- Body of a table-top stop box for a hand exoskeleton. A separate lid carries the buttons.
- Datum: middle of the base; x across, y along, z up; mm.
- Circuit board 25 x 62.5 x 1, y -33 to 29.5, with M2 screws at (-6.5, -26) and (8, 25.5). Solder tails underneath; a relay at y -6. The power plug on top, with the bend of its wires, reaches 23 above the board.
- The stop switch at y -20.5 reaches 19 below the lid's underside, its wires included.
- At the +y end, a round M16 connector reaches 10 in from the outer face. Its nut, 19 across flats, is tightened from inside.
- At the -y end, a 6 mm sleeved cable enters. A tie round it inside must hold a pull of 30 N.
- Fixed to a table with two 4 mm screws; the lid comes off for service.
- 10 a year, indoors.

The power plug's wires set the height. The board lies on posts that stand 2.6 mm above the floor and keep its solder tails off it, so its top is at z 5. The wires then reach z 28, and a 29 mm box leaves 1 mm between them and the lid, and 5 mm between board and switch. The length of 84 mm puts 2.5 mm between board and connector.

The connector's nut measures 22 mm over its corners and needs a tube spanner inside. At 30 mm outside and 1.4 mm walls, the box is 27.2 mm wide inside. The two bosses for the lid's screws therefore stand mostly outside the walls. The board's posts set the height of the connector's hole. Level with the cable, at z 15, they would come within 11.5 mm of the nut's axis, and a tube with 1.5 mm walls needs 12.5 mm. The hole is therefore at z 16.5, which gives 13 mm and keeps the nut's corners 1.5 mm below the box's rim.

A collar 5 mm long, with a 6.4 mm bore, guides the cable and backs the end wall on which the tie pulls. Two ears, 2.5 mm thick and on opposite corners of a 42 x 28 mm rectangle, take the table screws, so a pull on the cable can't swing the box.

Sintering in PA12 makes posts, bosses, collar and ears in one piece with no tool. Brass inserts take the M2 screws.

The part in CadQuery (millimetres):

```python
"""Box. The lid's bosses stand outside, clear of a tube spanner on the inlet's nut."""

import cadquery as cq

LEAD_IN = 0.3
TRUNK_D = 6
BOX_SIZE = (30, 84, 29)
BOX_WALL = 1.4
BOX_SCREWS = [(-16, -26), (16, 26)]
BOX_BOSS_R = 3.2
BOX_AXIS = 15  # height of the trunk
EARS, EAR_R, EAR_T, EAR_HOLE = (42, 28), 5, 2.5, 4.5  # how far apart, across and along; for two 4 mm screws
INLET_D = 16
INLET_AXIS = 16.5  # above the trunk's, so that a tube spanner on the inlet's nut clears the board's posts
RELAY_BOARD_Z = 4
RELAY_BOARD_HOLES = [(-6.5, -26), (8, 25.5)]
RELAY_BOARD_RESTS = [(-5, 12), (-5, 26), (9, 5), (9, -20)]


def turned(profile):
    """A body of revolution about z from its half section (r, z)."""
    return cq.Workplane("XZ").polyline(profile).close().revolve(360, (0, 0), (0, 1))


def blind_hole(d, depth, lead=LEAD_IN):
    """A hole down from z = 0, with a lead-in."""
    return turned([(0, -depth), (d / 2, -depth), (d / 2, -lead), (d / 2 + lead + 0.2, 0.2), (0, 0.2)])


def insert_hole(thread, length):
    return blind_hole(thread + 1, length + 1, 0.2)


width, length, height = BOX_SIZE
ears = [(-EARS[0] / 2, EARS[1] / 2), (EARS[0] / 2, -EARS[1] / 2)]

box = cq.Workplane("XY").box(width, length, height, centered=(True, True, False)).edges("|Z").fillet(4)
box = box.union(
    cq.Workplane("XY")
    .pushPoints([(x / 2, y) for x, y in ears])
    .slot2D(EARS[0] / 2 + 2 * EAR_R, 2 * EAR_R)
    .pushPoints(ears)
    .circle(EAR_HOLE / 2)
    .extrude(EAR_T)
)

# collar that guides the trunk
collar = turned([(0, 0), (6, 0), (5.5, 5), (0, 5)])
box = box.union(collar.rotate((0, 0, 0), (1, 0, 0), 90).translate((0, -length / 2, BOX_AXIS)))

cavity = (
    cq.Workplane("XY", origin=(0, 0, BOX_WALL))
    .box(width - 2 * BOX_WALL, length - 2 * BOX_WALL, height, centered=(True, True, False))
    .edges("|Z")
    .fillet(2.5)
)
box = box.cut(cavity)

box = box.union(
    cq.Workplane("XY", origin=(0, 0, height)).pushPoints(BOX_SCREWS).circle(BOX_BOSS_R).extrude(-7)
)
for x, y in BOX_SCREWS:
    box = box.cut(insert_hole(2, 4).translate((x, y, height)))

box = box.union(cq.Workplane("XY").pushPoints(RELAY_BOARD_HOLES).circle(3).extrude(RELAY_BOARD_Z))
for x, y in RELAY_BOARD_HOLES:
    box = box.cut(blind_hole(3, RELAY_BOARD_Z, 0.2).translate((x, y, RELAY_BOARD_Z)))

box = box.union(cq.Workplane("XY").pushPoints(RELAY_BOARD_RESTS).circle(1.2).extrude(RELAY_BOARD_Z))

trunk_hole = blind_hole(TRUNK_D + 0.4, 8, 0.8).rotate((0, 0, 0), (1, 0, 0), 90)
inlet_hole = blind_hole(INLET_D + 0.2, BOX_WALL).rotate((0, 0, 0), (1, 0, 0), -90)
box = box.cut(trunk_hole.translate((0, -length / 2 - 5, BOX_AXIS)))
box = box.cut(inlet_hole.translate((0, length / 2, INLET_AXIS)))

result = box
```
